- This end piece closes the right side of a bench supply, seen from behind, and is where a hand lifts it. The transformer is near, so it takes up to 45 N.
- Datum, mm: y forward from the rear wall, z above the bench, x outward from the chassis end.
- Chassis end, x 0: M3 nuts at (y, z) (40, 18), (140, 18), (10, 77.5).
- A 1.2 cover and a 1.5 front panel reach 4 past x 0, and need support from below. Outer faces: rear y -1.2; top z 93 to y 70; then 28° down, the cover to y 96 and the panel, whose face lies 1.2 lower, on to y 180, z 33; front y 180.
- Chassis floor: underside z 8.
- Buffer running off the sheet edges must drip clear of the chassis.
- Wiped with water or ethanol; flame-retardant, as mains is inside.
- 2,000 a year.

Hands need a rounded end and the sheets need their edges hidden, which a shallow moulded shell does in one piece. Flame-retardant ABS suits the mains inside.

The shell is 8.5 mm deep with a 3 mm wall. Its rim stands 3.5 mm outside the cover, which leaves about 0.5 mm over the cover's edge. The hollow is 5.5 mm deep, so the sheets end 1.5 mm short of its floor and water can leave their edges.

Two ledges, 1.7 mm thick, lie 0.2 mm under the sheets and hold them up when someone leans on the case. They also catch that water, which must drain at their ends; whether any creeps inward is to be tested, also along the upper boss, onto which the cover's ledge drips. That ledge is level along y and its draft tips it 0.04 mm toward the chassis, so water runs off its inner edge; if it ended flush with the chassis end, the water could run into the case. Both ledges therefore end at x 2, where water drips outside the chassis and 2 mm of ledge still lies under the sheets. Three bosses of 11.5 mm reach back to the chassis end. Their screws enter from outside through deep counterbores, with 2.5 mm of plastic under each head.

Everything draws along x: 1.5° outside, 1° in the hollow and 0.6° on the ledges. The mould needs no slides.

CAD program (CadQuery, mm):

```python
"""Right cap. A shell that opens toward the case; its sketches are in y and z, and it stands on x = 0."""

from math import cos, radians, sin, tan
import cadquery as cq

COVER_T = 1.2
TOP = 93
DEPTH, BROW_Y, SLOPE = 180, 70, 28  # depth and slope of the front
FLANGE_H = 16
CAP_SCREWS = [(40, 18), (DEPTH - 40, 18), (10, 77.5)]  # y, z
M3_CLEAR = 3.4
DRAFT = 0.6
CAP_T, CAP_WALL, CAP_PROUD, CAP_BOTTOM, CAP_R, CAP_EDGE = 8.5, 3, 3.5, 5, 8, 1.2
LEDGE_T, LEDGE_PLAY, BOSS_D, CAP_ROOT, CAP_BORE, CAP_SEAT = 1.7, 0.2, 11.5, 0.8, 7.5, 2.5
LEDGE_END = 2  # the ledges end short of the chassis, so that caught water drips outside it
PANEL_T = 1.5
COS, SIN = cos(radians(SLOPE)), sin(radians(SLOPE))
KNEE_Z = TOP - (DEPTH - BROW_Y) * SIN / COS - COVER_T / COS
PANEL_TOP = 110


def slope_point(v, height=0):
    """y and z of the place v up the slope, height above the panel's face."""
    return DEPTH - v * COS + height * SIN, KNEE_Z + v * SIN + height * COS


def cap_outline(inset=0):
    rear, top, front = -COVER_T - CAP_PROUD, TOP + CAP_PROUD, DEPTH + CAP_PROUD
    brow = BROW_Y + CAP_PROUD * tan(radians(SLOPE / 2))
    points = [
        (rear, CAP_BOTTOM),
        (front, CAP_BOTTOM),
        (front, top - (front - brow) * SIN / COS),
        (brow, top),
        (rear, top),
    ]
    outline = cq.Wire.makePolygon([cq.Vector(0, y, z) for y, z in points], close=True)
    outline = outline.fillet2D(CAP_R / 2, [v for v in outline.Vertices() if v.Z < KNEE_Z / 2])
    outline = outline.fillet2D(CAP_R, [v for v in outline.Vertices() if v.Z > KNEE_Z / 2])
    if inset:
        outline = outline.offset2D(-inset)[0]
    return outline


hollow = CAP_T - CAP_WALL
cap = (
    cq.Workplane("YZ")
    .newObject([cap_outline()])
    .toPending()
    .extrude(CAP_T, taper=1.5)
    .faces(">X")
    .edges()
    .fillet(CAP_EDGE)
)
cavity = cq.Workplane("YZ").newObject([cap_outline(CAP_WALL)]).toPending().extrude(hollow, taper=1)
cap = cap.cut(cavity)

# bosses
roof = cq.Workplane("YZ", origin=(hollow, 0, 0))
bosses = (
    cq.Workplane("YZ", origin=(hollow, 0, 0))
    .pushPoints(CAP_SCREWS)
    .circle(BOSS_D / 2)
    .extrude(-hollow, taper=1)
)

# ledges under the cover and the panel
cover_ledge = (
    cq.Workplane("YZ", origin=(hollow, 0, 0))
    .center(BROW_Y / 2 + 2, TOP - COVER_T - LEDGE_PLAY - LEDGE_T / 2)
    .rect(BROW_Y - 12, LEDGE_T)
    .extrude(LEDGE_END - hollow, taper=DRAFT)
)
panel_ledge = (
    cq.Workplane("YZ", origin=(hollow, 0, 0))
    .transformed(
        offset=(*slope_point(PANEL_TOP / 2, -PANEL_T - LEDGE_PLAY - LEDGE_T / 2), 0),
        rotate=(0, 0, -SLOPE),
    )
    .rect(PANEL_TOP - FLANGE_H, LEDGE_T)
    .extrude(LEDGE_END - hollow, taper=DRAFT)
)
cap = cap.union(bosses).union(cover_ledge).union(panel_ledge)
cap = cap.edges().filter(lambda e: abs(e.Center().x - hollow) < 0.001).fillet(CAP_ROOT)

# the screws go in from outside
bores = (
    cq.Workplane("YZ", origin=(CAP_T, 0, 0))
    .pushPoints(CAP_SCREWS)
    .circle(CAP_BORE / 2)
    .extrude(CAP_SEAT - CAP_T, taper=1)
)
cap = cap.cut(bores)
cap = cap.edges().filter(lambda e: abs(e.Center().x - CAP_SEAT) < 0.001).fillet(CAP_ROOT)
screw_holes = cq.Workplane("YZ").pushPoints(CAP_SCREWS).circle(M3_CLEAR / 2).extrude(CAP_SEAT)

result = cap.cut(screw_holes)
```
